To balance the arms at the bow of an underwater vehicle, I want at least 5 kg of net lift in sea water, centred 60 mm or more ahead of the vehicle's middle. The place for it is on top of a flat foam raft, 1,005 mm wide and 436 long.

Datum: the raft's top, at the vehicle's middle; x to port, y aft.

- A cross rail stands ahead, 50.8 mm high. Flat stays on its rear face come back to y = -172.5. Their lower bolts, at x = ±470, have nuts that reach y = -163.
- Two 8 mm leads rise through the raft at (175, -41) and (-255, -41), with plugs too large to thread through a tight hole; the raft's own holes are 30 mm.
- Another lead rises at (92, 40), and a hose at (-150, 130).

Keep it no higher than the rail. Pressure reaches 101 bar. One per vehicle, 12 a year.

Syntactic foam of about 395 kg/m³ bears the depth and lifts 0.63 kg per litre, so 5 kg needs 8 litres. I fill the space behind the front rail with one slab, routed and painted.

It is 50.8 mm thick, level with the rail's top. Fore and aft it runs from y = -172, half a millimetre behind the stays, to y = 28. There it stops short of the lead at y = 40 and the hose behind it, so neither needs a hole. Its middle lies 72 mm ahead of the vehicle's.

Across, it is 880 mm long. Its ends at x = ±440 stay clear of the stays' nuts at ±470. The volume is 8.9 litres, for 5.6 kg of lift.

The two forward leads do cross it, and get 30 mm holes in line with the raft's. The upright corners have a 10 mm radius. The flat underside is bonded to the raft.

CAD program (build123d, mm):

```python
"""Rail float."""

import math
from collections import namedtuple
from functools import cache
from build123d import *

Z = Vector(0, 0, 1)
rail_h = 50.8
rail_float_half, rail_float_from, rail_float_to = 440, -172, 28
mid_float_ways = {"port pack": (175, -41), "starboard pack": (-255, -41), "pump": (92, 40), "oil": (-150, 130)}  # where leads and a hose pass through the raft; only the packs' leads cross this slab


def outline(corners, plane=Plane.XY):
    """A face through corners (x, y). A third number rounds that corner, or chamfers it if it is negative."""
    points, ends = [Vector(c[0], c[1]) for c in corners], []
    for k, (corner, p) in enumerate(zip(corners, points)):
        size = corner[2] if len(corner) > 2 else 0
        a, b = (points[k - 1] - p).normalized(), (points[(k + 1) % len(points)] - p).normalized()
        half = math.acos(max(-1, min(1, a.dot(b)))) / 2
        back = size / math.tan(half) if size > 0 else -size
        ends.append((p + a * back, p + (a + b).normalized() * (size / math.sin(half) - size) if size > 0 else None, p + b * back))
    edges = []
    for (start, crown, end), following in zip(ends, ends[1:] + ends[:1]):
        if crown is not None:
            edges.append(Edge.make_three_point_arc(start, crown, end))
        elif (end - start).length > 1e-6:
            edges.append(Edge.make_line(start, end))
        if (following[0] - end).length > 1e-6:
            edges.append(Edge.make_line(end, following[0]))
    face = Face(Wire(edges))
    return plane * (face if face.normal_at().Z > 0 else -face)


def rounded(x0, y0, x1, y1, r, plane=Plane.XY):
    return outline([(x, y, r) for x, y in ((x0, y0), (x1, y0), (x1, y1), (x0, y1))], plane)


def lathed(corners):
    """Half the section of a round piece, from corners (diameter, z)."""
    return outline([(c[0] / 2, *c[1:]) for c in corners], Plane.XZ)


Bore = namedtuple("Bore", "kind at way d depth blind mouth pitch")


def drilled(at, way, d, depth, blind=False, mouth=0):
    return Bore("drill", Vector(at), way, d, depth, blind, mouth, 0)


def core(hole):
    """Diameter and full depth of a hole as it is drilled."""
    if hole.kind == "tap":
        return round(hole.d - hole.pitch + 0.01, 1), hole.depth + 2 * hole.pitch * hole.blind
    if hole.kind == "ream":
        return round(hole.d - (0.2 if hole.d <= 13 else 0.5), 1), hole.depth + hole.blind
    return hole.d, hole.depth


def bores(holes):
    """The solids that a list of holes takes out of a piece. Blind ones end in the point of a 140 degree drill."""
    solids = []
    for hole in holes:
        d, depth = core(hole)
        top = max(hole.mouth, hole.d)
        corners = [(0, -0.3), (top, -0.3)] + ([(top, 0), (hole.d, (top - hole.d) / 2)] if hole.mouth else []) + [(hole.d, hole.depth)]
        if depth > hole.depth:
            corners += [(d, hole.depth), (d, depth)]
        corners.append((0, depth + d / 2 * math.tan(math.radians(20)) * (hole.blind and hole.kind not in ("sink", "bore"))))
        solids.append(Plane(hole.at, z_dir=hole.way) * Solid.revolve(lathed(corners), 360, Axis.Z))
    return solids


rail_float_holes = [drilled((*at, rail_h), -Z, 30, rail_h) for way, at in mid_float_ways.items() if "pack" in way]


@cache
def make_rail_float():
    """Lies on the raft, behind the front rail"""
    with BuildPart() as slab:
        extrude(rounded(-rail_float_half, rail_float_from, rail_float_half, rail_float_to, 10), rail_h)
        add(bores(rail_float_holes), mode=Mode.SUBTRACT)
    return slab.part


result = make_rail_float()
```
